- Rolls between the fixed ring of a cycloidal reducer and its two lobed discs, and passes on the output torque.
- Seat: a round groove 4 mm across and 19 mm long. Bearing rings close both ends.
- The two discs are 9 mm thick each, 0.1 mm apart, centred on the groove's length.
- Load: up to about 1 kN from each disc in a momentary overload, rolling and sliding in grease.
- Play between disc and pin must be adjustable by choice of part, in steps of a few thousandths of a millimetre.
- 52 in each reducer, 260,000 a year.

At 260,000 a year this has to be a plain pin with no features that need handling. Wire of 100Cr6 is cropped, and one blow squares and chamfers the ends. The pins are then hardened for the rolling contact and ground centreless.

The middle size is 3.99 mm, 0.01 mm under the groove. Grinding in classes 0.002 mm apart lets the fitter set the play by choosing a class, without touching disc or ring.

A length of 18.8 mm covers both discs, which take up 18.1 mm, and leaves 0.2 mm between the bearing rings so the pin is never pinched. The 0.3 mm chamfers lead it into its groove.

The model, in FreeCAD:

```python
"""Ring pin. Ground in classes, and chosen to suit the case and discs of each reducer."""

import FreeCAD as App
import Part
from FreeCAD import Vector

SMALL_EDGE = 0.3
PIN_D = 3.99  # the middle class; classes from 3.98 to 4.00, 0.002 apart, set the play of the mesh
RIDGE_W = 19
PIN_L = RIDGE_W - 0.2

pin = Part.makeCylinder(PIN_D / 2, PIN_L)
pin = pin.makeChamfer(SMALL_EDGE, [e for e in pin.Edges if isinstance(e.Curve, Part.Circle)])

result = pin
Part.show(result)
```
